Five joints of a prosthetic hand turn on the same small axle: four finger knuckles and the thumb's tip joint. A clinic must be able to take it out with a hex key.

What it meets, measured from the joint's mid-plane:
- Two ears with 3 mm holes, or 3.05 mm at the thumb. Their outer faces lie at ±8.8 mm, and at the knuckles their inner faces at ±5.7 mm.
- Countersinks in the ears, 4.5 mm across at 90°, for M2 × 5 screws that finish flush.
- At each knuckle, two bearings with a 3 mm bore, whose inner rings reach from 1.4 to 5.6 mm on either side. They must slide on by hand.

Each bearing carries 150 N in use and up to 440 N in an overload. Tightening must not squeeze the ears onto the bearings. The hand is worn daily and is not sealed. Make 500 a year.

Removal from either side rules out a riveted or pressed pin. The axle is a tube with a thread in each end, turned from 17-4PH stainless bar and then aged to condition H1025. This steel resists everyday damp and is strong enough for the overload. 303 cuts more cleanly at this size, but is too soft, as the last sum shows.

It is 2.99 mm across, a sliding fit in the 3 mm holes. Its length is 15.6 mm, so each end stops 1 mm inside the ear's outer face. There a 2.5 mm countersunk mouth continues the ear's countersink. The screw's head seats in the axle, so tightening doesn't draw the ears together.

A 1.6 mm bore runs right through, and M2 threads go 5 mm deep from both ends.

The inner ring ends only 0.1 mm from the ear, and the load crosses that gap as shear. Where the thread leaves least metal, the ring of section is π/4 × (2.99² − 2²) = 3.9 mm². At 440 N that is 113 MPa. Bending asks far more. Each bearing presses at its middle, 3.5 mm from the mid-plane, and the ear holds the axle about 6.75 mm from it, so the moment is 440 × 3.25 = 1,430 N mm. The threads reach in past the bearing's middle, and the section modulus there is π/32 × (2.99⁴ − 2⁴) / 2.99 = 2.1 mm³. That makes 680 MPa in the overload, and 230 MPa at 150 N.

Annealed 303 yields at about 240 MPa, so an axle in 303 has no margin in use, and an overload bends it for good. 17-4PH in condition H1025 yields at 1,000 MPa, about 1.5 times the stress in the overload. Ageing shrinks the axle by less than 0.1%, or 3 µm across, so it is turned to its final size. It is aged in vacuum, to keep scale off the sliding fit. The overload is still to be tested, on the aged axle.

The part in build123d (millimetres):

```python
"""Axle. A tube, tapped for a countersunk screw at each end. Of 17-4PH stainless, aged to H1025 after turning, since an overload bends 303."""

from collections import namedtuple
from build123d import *

PLAY = 0.05
SINK = {2: 4.5, 3: 6.7}  # countersinks for ISO 10642
AXLE_D = 3
AXLE_PLAY = 0.01
AXLE_SHORT = 1
AXLE_THREAD = 5
AXLE_MOUTH = SINK[2] - 2 * AXLE_SHORT  # the heads seat in the axle, and so don't draw the ears together
KNUCKLE_WIDTH = 17.6


def facing(at, way):
    """A place whose z points that way."""
    return Plane(origin=at, z_dir=way).location


ADD = Mode.ADD
CUT = Mode.SUBTRACT


def outline(*corners):
    """A polygon of corners (a, b), or (a, b, radius) where it is rounded."""
    with BuildSketch() as sketch:
        points = [corner[:2] for corner in corners]
        area = sum(p[0] * q[1] - p[1] * q[0] for p, q in zip(points, points[1:] + points[:1]))
        Polygon(*(points if area > 0 else points[::-1]), align=None)
        for a, b, radius in (corner for corner in corners if len(corner) == 3):
            fillet(sketch.vertices().sort_by_distance((a, b, 0))[0], radius)
    return sketch.sketch


def spin(*corners, mode=ADD, at=Pos()):
    """Revolves an outline of (radius, z) about z."""
    return revolve(at * (Plane.XZ * outline(*corners)), at.z_axis, mode=mode)


Bore = namedtuple("Bore", "place d depth kind sink", defaults=("drill", 0))


def drill(*bores):
    holes = []
    for place, d, depth, _, sink in bores:
        mouth = [(d / 2, (d - sink) / 2), (sink / 2, 0)] if sink else [(d / 2, 0)]
        holes.append(place * Solid.revolve(Plane.XZ * outline((0, -depth), (d / 2, -depth), *mouth, (0, 0)).face(), 360, Axis.Z))
    add(holes, mode=CUT, clean=False)


width = KNUCKLE_WIDTH

r, half = (AXLE_D - AXLE_PLAY) / 2, width / 2 - AXLE_SHORT
with BuildPart() as part:
    spin((0.8, -half), (r - PLAY, -half), (r, 0.3 - half), (r, half - 0.3), (r - PLAY, half), (0.8, half))
    drill(*[Bore(facing((0, 0, side * half), (0, 0, side)), 2, AXLE_THREAD, "tap", AXLE_MOUTH) for side in (-1, 1)])

result = part.part
```
